If the control of a linear axis fails, its carriage runs into a buffer inside each end of the body. Datum: x inward from the end block's face, y and z from the drive screw's axis.
- First contact at x = 36.5, with metal ends that reach down to z = -17; one of them is 27.6 wide.
- Stop 4.2 J against a continuing 1,000 N, and also with the motor's peak thrust of 4.3 kN in place of that. In either case other parts meet after 4.5 mm.
- The 16 mm screw turns through the buffer's space and must stay clear.
- Two M4 threads in the end block at y = ±11, z = -18. No metal may be struck.
- Side walls at y = ±20, rail top at z = -26, roof at z = 7.
- Some grease, 5 to 45 °C.
- Two per axis, 600 a year.

Only 4.5 mm is free, so the buffer has to be stiff. TPU of 55 Shore D takes grease and recovers after a blow. A block 36 x 30 mm, less slot and screw holes, leaves about 700 mm². At a modulus near 130 MPa, 130 × 700 / 36.5 is 2.5 kN/mm.

Then ½ × 2.5 × s² = 4.2 + 1.0 × s gives 2.3 mm in the normal case, and 4.2 mm with 4.3 kN. That second margin may vanish, since the metal ends cover only part of the block; it needs a test.

The block straddles the screw with a slot 20 wide, 2 mm clear all round. The slot is open at the top, so it can be milled from one side of sawn plate. Two counterbores, 27.5 deep, leave a 9 mm foot under the M4 heads. The heads lie 23.5 mm behind the struck face, far beyond any compression.

CAD program (FreeCAD, mm):

```python
"""Buffer. A block that straddles the ball screw, with its foot on x = 0. Here z = 0 lies 49 below the screw's axis."""

import FreeCAD as App
import Part
from FreeCAD import Vector

AXIS_Z = 49
CLEARANCE = {3: 3.4, 4: 4.5, 5: 5.5}  # ISO 273 medium
COUNTERBORE = {4: 8, 5: 9}
TABLE_L = 230
CARRIER_END = 84
END_GAP = 5.5  # from the carriage's top plate (TABLE_L) to the end block, as the buffer touches; a clamp 1 proud of the block leaves 4.5 free
BUFFER_L = TABLE_L / 2 + END_GAP - CARRIER_END
BUFFER_W, BUFFER_H, BUFFER_Z, BUFFER_SLOT_W = 36, 30, 40, 20
BUFFER_SCREW_Y = 11
BUFFER_SCREW_Z = 31
BUFFER_FOOT = 9
SIDES = (-1, 1)
BUFFER_SPOTS = [(s * BUFFER_SCREW_Y, BUFFER_SCREW_Z) for s in SIDES]
FAR = Vector(1, 0, 0)

side = BUFFER_W / 2
slot_r = BUFFER_SLOT_W / 2
bottom = BUFFER_Z - BUFFER_H / 2
top = BUFFER_Z + BUFFER_H / 2

outline = Part.makePolygon([
    Vector(0, slot_r, AXIS_Z),
    Vector(0, slot_r, top),
    Vector(0, side, top),
    Vector(0, side, bottom),
    Vector(0, -side, bottom),
    Vector(0, -side, top),
    Vector(0, -slot_r, top),
    Vector(0, -slot_r, AXIS_Z),
])
slot_end = Part.Arc(
    Vector(0, -slot_r, AXIS_Z),
    Vector(0, 0, AXIS_Z - slot_r),
    Vector(0, slot_r, AXIS_Z),
).toShape()
profile = Part.Face(Part.Wire(outline.Edges + [slot_end]))
buffer = profile.extrude(FAR * BUFFER_L)

for y, z in BUFFER_SPOTS:
    hole = Part.makeCylinder(CLEARANCE[4] / 2, BUFFER_L, Vector(0, y, z), FAR)
    counterbore = Part.makeCylinder(COUNTERBORE[4] / 2, BUFFER_L - BUFFER_FOOT, Vector(BUFFER_FOOT, y, z), FAR)
    buffer = buffer.cut(hole).cut(counterbore)

result = buffer
Part.show(result)
```
